A loose plate, 2,000 a year, joins a gripper to robot arms whose hole patterns differ. Measured from the gripper's axis, it must take three M4 screws evenly spaced on a 44 mm circle, or three M3 on a 29 mm circle for a smaller gripper, and let either be turned some way to suit. The gripper's flat base is 52 mm across. The arm has M6 screws either at 31, 47 and 66 mm from the axis in one central row, or 32 to 70 mm along in two rows 17 mm apart. Gripper and work weigh 0.93 kg, taken four times for the arm's motion, and act up to 80 mm above the plate. The workshop air is ordinary.

Everything here is a flat pattern, so the plate is laser-cut from 4 mm mild steel, tumbled and zinc-plated.

A 60 mm disc stands out 4 mm all round the gripper's base. Two pairs of curved slots follow the bolt circles, 4.5 mm wide for M4 and 3.4 mm for M3. The outer pair lets the gripper turn through 26 degrees, the inner pair through 36. The pairs are set 90 degrees apart, so that the bridges of one don't line up with those of the other.

The tail is 28 mm wide and reaches 75.5 mm from the axis. It has two long slots 17 mm apart and three holes between them, all 6.4 mm wide. Across its holes 8.8 mm of steel is left. A sideways load of 37 N at 80 mm gives 2,960 N mm / 23.5 mm³ = 126 MPa, about half of yield. The rim outside the M4 slots, 5.75 mm wide, must be tested.

The disc's size comes from the place where the tail meets it. An M4 slot runs right across there, and unless a screw sits in its middle, the whole load passes through the rim on either side. A disc of 52 mm, like the gripper's base, would leave each rim 1.75 mm wide: 2,960 N mm / 9.33 mm³ = 317 MPa, against a yield of 235. At 60 mm each rim is 5.75 mm wide: 2,960 N mm / 30.7 mm³ = 96 MPa.

The part in build123d (millimetres):

```python
"""Mounting plate."""

from build123d import *

THREADS = {2: (0.4, 1.6, 2.4), 4: (0.7, 3.3, 4.5), 5: (0.8, 4.2, 5.5)}
BOLT_CIRCLE = 44
PLATE_T, PLATE_D, PLATE_HOLE_D = 4, 60, 12  # the disc's rim carries the load round the M4 slots
PLATE_ARCS = ((BOLT_CIRCLE, THREADS[4][2], 0, 146), (29, 3.4, 90, 156))  # circle, width, middle, sweep
TAIL_L, TAIL_W, TAIL_CORNER_R, TAIL_BLEND_R = 75.5, 28, 4, 10
TAIL_HOLE_D, TAIL_HOLES, TAIL_SLOT_ENDS, TAIL_SLOT_PITCH = 6.4, (31, 47, 66), (31.5, 70), 17

with BuildPart() as plate:
    with BuildSketch() as plan:
        Circle(PLATE_D / 2)
        Rectangle(TAIL_L, TAIL_W, align=(Align.MIN, Align.CENTER))
        fillet(plan.vertices().filter_by_position(Axis.X, 0, PLATE_D / 2), TAIL_BLEND_R)
        fillet(plan.vertices().group_by(Axis.X)[-1], TAIL_CORNER_R)
        Circle(PLATE_HOLE_D / 2, mode=Mode.SUBTRACT)
        for circle, width, middle, sweep_angle in PLATE_ARCS:
            with BuildLine(mode=Mode.PRIVATE) as arc:
                CenterArc((0, 0), circle / 2, middle - sweep_angle / 2, sweep_angle)
            with PolarLocations(0, 2):
                SlotArc(arc.edge(), width, mode=Mode.SUBTRACT)
        with Locations(*[(x, 0) for x in TAIL_HOLES]):
            Circle(TAIL_HOLE_D / 2, mode=Mode.SUBTRACT)
        with Locations((sum(TAIL_SLOT_ENDS) / 2, 0)), GridLocations(0, TAIL_SLOT_PITCH, 1, 2):
            SlotCenterToCenter(TAIL_SLOT_ENDS[1] - TAIL_SLOT_ENDS[0], TAIL_HOLE_D, mode=Mode.SUBTRACT)
    extrude(amount=PLATE_T)

result = plate.part
```
